A hinged rain cover on a drone is held shut at its nose by a one-piece spring. A gloved hand must open it with a plain pull of about 30 N, and it must not rattle open in flight. Datum: centre of the top plate's upper face; y towards the tail, z up.

- Plate: two M3 screws with nuts at x = ±6.5, y = −196.
- On the cover: a ridge 28 mm wide that points towards the tail. Its flanks slope at 45° and would meet at y = −212, z = 46.4; its tip is rounded by 2 mm.
- The cover comes down almost vertically and must snap shut without a hand on the spring.
- Room: from y = −100, where the batteries stand, to the nose wall at about y = −235.
- Rain; opened at every battery change.
- 100 a year.

The spring has to hook over the ridge, yield to a pull and let the ridge in again, all in one strip. Hard 301 stainless, 0.8 mm thick and 23 mm wide, is laser-cut and bent.

From a foot under the two screws an upright leg rises at y = −208 to 43 mm. It then slopes forwards at 45° and lies flat on the ridge's upper flank, so a pull on the cover pushes the leg back until it lets go. The nose overhangs the ridge by about 5 mm. Above it a lead-in leans back towards the tail, and the descending ridge slides down this and pushes the spring aside.

Leg and foot together give about 3.3 N/mm at the ridge. The leg is formed 5 mm forward of its working place, so it already presses with about 17 N when shut. The program draws it in its working place, with leg and foot at 90°; bent like that, it would not press at all. 5 mm at a height of 47 mm is 6°, so this bend is made with 96° between leg and foot. All bends have a 3.2 mm inner radius, four times the thickness.

The lead-in's end stands free 76 mm above the plate, where hands pass at every battery change. Square laser-cut corners could cut a hand or tear a glove there, so both are rounded by 5 mm, and all edges are deburred before the strip is bent. Between the corners, 13 mm of straight edge is left to meet the ridge.

CAD program (build123d, mm):

```python
"""Catch spring, drawn in its working place under the shut cover. Unloaded, its leg stands 5 mm further forward at the ridge."""

from build123d import *

CLEAR = {3: 3.4, 4: 4.5, 5: 5.5, 6: 6.6}  # ISO 273 medium clearance holes
CATCH_T, CATCH_W, CATCH_R, CATCH_FOOT, CATCH_SCREWS = 0.8, 23, 3.2, 18, 13
CATCH_Y = -208
CATCH_KNEE = 43
CATCH_NOSE = 11
CATCH_LEAD = (16, 22)
CATCH_ROUND = 5  # corners of the lead-in's free end, where hands pass; all edges are deburred
CATCH_SCREW_SPOTS = [(side * CATCH_SCREWS / 2, CATCH_Y + CATCH_FOOT - 6) for side in (1, -1)]
CATCH_LINE = [(CATCH_Y + CATCH_FOOT, CATCH_T / 2), (CATCH_Y, CATCH_T / 2), (CATCH_Y, CATCH_KNEE), (CATCH_Y - CATCH_NOSE, CATCH_KNEE + CATCH_NOSE), (CATCH_Y - CATCH_NOSE + CATCH_LEAD[0], CATCH_KNEE + CATCH_NOSE + CATCH_LEAD[1])]

with BuildPart() as catch:
    with BuildSketch(Plane.YZ):
        with BuildLine():
            FilletPolyline(*CATCH_LINE, radius=CATCH_R + CATCH_T / 2)
        trace(line_width=CATCH_T)
    extrude(amount=CATCH_W / 2, both=True)
    fillet(catch.edges().group_by(Axis.Z)[-2], CATCH_ROUND)  # the two short edges of the end, just under its topmost long one
    with Locations(*CATCH_SCREW_SPOTS):
        Hole(CLEAR[3] / 2)

result = catch.part
```
